A toy astronaut rides on a rolling platform. This part is the platform's underside. Datum: x forward, y left, z up from the floor.

- Deck above: meets it at z 11. Its rim is a circle of radius 33 about x 47.5, with a stern lobe to x −9.5 and y ±28.6. At the bow it is cut back to x 78.2 within y ±8.
- The deck's four 3 mm pegs, 2.8 long, come down at (64, ±14) and (−2, ±21), to seats at z 7.4.
- Front roller: 1.5 mm pin along y at x 71, z 4, with two 8 mm wheels, each 3.3 wide and 3.4 apart. It is laid in from above. A finger of the deck then holds the pin down and takes the floor's load.
- Drive module, pushed in from below: x 0.8 to 33, y ±10.5, with 16 mm discs at x 8 reaching y ±13.2. Finger and thumb must pinch its flanks.
- This part must stay above z 1.5.
- Smooth floors, outdoors; 100,000 a year.

The base closes the platform from below and guides the roller, but carries little, so a thin open tub will do. I mould it in ABS with 1.3 mm walls, parted at the rim. Every opening in the floor lies in the line of draw, so no side core is needed.

The floor is at z 2.6. Its main opening clears the module's box by at least 0.4 mm and widens to y ±19.3 beside it, over 12 mm of length, for finger and thumb.

A bridge 2.9 mm wide stands between the roller's wheels, 0.25 mm from each. Its notch is 1.7 mm wide for the 1.5 mm pin and open at the top, so the roller drops in. Since the deck's finger takes the load from the floor, the bridge needs only 1.15 mm of plastic under the notch.

Four towers take the deck's pegs. Their sockets are 0.12 mm wide of the peg and grip it on three crush ribs.

The part in CadQuery (millimetres):

```python
"""Platform base."""

import math
import cadquery as cq

WALL = 1.3
DRAFT = 1.0
PEG_D = 4
SMALL_PEG_D = 3
PEG_L = 2.8
BOSS_D = 6.7
PEG_PLAY = 0.12
CRUSH_W = 0.8
TIGHT = 0.04
RUN = 0.2  # running clearance of the idle wheels, on the diameter
SIDES = (1, -1)
DISC_D, DISC_W, DISC_Y = 16, 2.4, 10.8
BOX_FRONT = 25
BOX_HALF = 10.5
FINGER_L, FINGER_W = 8, 12  # notches in each floor, where finger and thumb pinch the module
SMALL_D, SMALL_W, TWIN_Y, PIN_D = 8, 3.3, 1.7, 1.5
SAUCER_X = 47.5
SAUCER_R = 33
DECK_SEAM = 11
BASE_FLOOR = 2.6
STERN = [(34, 22), (14, 22), (9, 25.6), (1, 28.6), (-9.5, 28.6), (-9.5, 15), (-3, 12)]
BOW_NOTCH, BOW_HALF = 1.3, 8.6
PLATFORM_MODULE_X, ROLLER_X = 8, 71
DECK_POSTS = [(x, s * y, 7.4) for x, y in ((64, 14), (-2, 21)) for s in SIDES]


def both_sides(half):
    """The corners of one side, followed by their mirror images in v."""
    return [*half, *((u, -v) for u, v in half[::-1])]


def outline(points):
    return cq.Wire.makePolygon([cq.Vector(u, v, 0) for u, v in points], close=True)


def prism(wire, start, end, draft):
    """The plan, run from height start to height end; it narrows by the draft."""
    inward = abs(end - start) * math.tan(math.radians(draft))
    far = wire.offset2D(-inward, "intersection")[0]
    sections = [wire.translate(cq.Vector(0, 0, start)), far.translate(cq.Vector(0, 0, end))]
    return cq.Workplane(obj=cq.Solid.makeLoft(sections, True))


def turned(profile, at=(0, 0, 0)):
    """A solid of revolution from (radius, height) corners, standing at a point."""
    return cq.Workplane("XZ", origin=at).polyline(profile).close().revolve(360, (0, 0, 0), (0, 1, 0))


def tower(x, y, z, floor):
    """The socket for a post, standing on the floor of a lower shell."""
    length = z - floor
    grip, depth = PEG_L + 0.2, length + 1
    flare = math.tan(math.radians(0.7 * DRAFT))

    # a boss that thickens toward its root
    boss_r = (BOSS_D - PEG_D + SMALL_PEG_D) / 2
    boss = turned([(0, 0), (boss_r, 0), (boss_r + length * flare, -length), (0, -length)])

    # the core pin of the socket: ribbed where it grips, drafted beyond
    pin_r, tip_r = (SMALL_PEG_D + PEG_PLAY) / 2, (SMALL_PEG_D - 0.2) / 2
    tip_end = tip_r - (depth - grip) * math.tan(math.radians(DRAFT))
    pin = turned([(0, 0), (pin_r + grip * flare, 0), (pin_r, -grip), (tip_r, -grip), (tip_end, -depth), (0, -depth)])

    # three grooves leave the socket's crush ribs
    rib = (SMALL_PEG_D - TIGHT) / 2
    grooves = (
        cq.Workplane("XY")
        .polarArray(SMALL_PEG_D / 2, -90, 360, 3)
        .rect(SMALL_PEG_D / 3, CRUSH_W)
        .extrude(-grip)
        .cut(cq.Workplane("XY").circle(rib).extrude(-grip))
    )
    mouth = turned([(0, 0.1), (rib + 0.3, 0.1), (rib - 0.05, -0.25), (0, -0.25)])
    return boss.cut(pin.cut(grooves).union(mouth)).translate((x, y, z))


def module_opening(x):
    """Room for the drive module and its two wheels, with two finger notches at its flanks."""
    box, wheel, reach, front = BOX_HALF + 0.4, DISC_Y + DISC_W + 0.6, DISC_D / 2 + 0.4, BOX_FRONT + 0.4
    out, end = BOX_HALF + FINGER_L + 0.8, reach + FINGER_W
    half = [(-reach, wheel), (reach, wheel), (reach, out), (end, out), (end, box), (front, box)]
    return (
        cq.Workplane("XY", origin=(x, 0, BASE_FLOOR))
        .polyline(both_sides(half))
        .close()
        .extrude(WALL)
        .edges("|Z and (not >Y) and (not <Y)")
        .fillet(0.5)
        .edges("|Z and (>Y or <Y)")
        .fillet(3)
    )


def stern_plan(by=0.0):
    plan = outline(both_sides(STERN))
    plan = plan.fillet2D(2.2, plan.Vertices())
    return plan.offset2D(-by, "intersection")[0] if by else plan


def bow_notch(by=0.0):
    return outline(both_sides([(SAUCER_X + SAUCER_R + 2, BOW_HALF + 1.4 + by), (SAUCER_X + SAUCER_R - BOW_NOTCH - 1 - by, BOW_HALF - 0.6 + by)]))


def base_form(wall):
    floor, top = BASE_FLOOR + wall, DECK_SEAM
    saucer = (
        turned([(0, floor), (SAUCER_R - 0.9 - wall, floor), (SAUCER_R - wall, top), (0, top)], (SAUCER_X, 0, 0))
        .edges("<Z")
        .fillet(1.8 - wall)
    )
    return saucer.union(prism(stern_plan(wall), top, floor, 3)).cut(prism(bow_notch(wall), top, floor - 0.1, -3))


half, r = TWIN_Y - 0.25, (PIN_D + RUN) / 2

roller_opening = (
    cq.Workplane("XY", origin=(ROLLER_X, 0, BASE_FLOOR))
    .rect(SMALL_D + 1, 2 * (TWIN_Y + SMALL_W + 0.7))
    .extrude(WALL)
)
base = base_form(0).cut(base_form(WALL)).cut(module_opening(PLATFORM_MODULE_X)).cut(roller_opening)

# between the roller's two wheels, notched for their pin
bridge = [(5.4, SMALL_D / 2 + r), (5.5, BASE_FLOOR), (2, BASE_FLOOR - 0.6)]
across = cq.Workplane("XZ", origin=(ROLLER_X, 0, 0))
base = base.union(
    across.polyline(bridge + [(-u, v) for u, v in bridge[::-1]]).close().extrude(half, both=True)
)
notch_floor = SMALL_D / 2 - r
notch = (
    cq.Workplane("XZ", origin=(ROLLER_X, 0, 0))
    .center(0, (6 + notch_floor) / 2)
    .rect(2 * r, 6 - notch_floor)
    .extrude(2, both=True)
    .edges("|Y and <Z")
    .fillet(r - 0.02)
)
base = base.cut(notch)

for at in DECK_POSTS:
    base = base.union(tower(*at, BASE_FLOOR + 0.8))

result = base
```
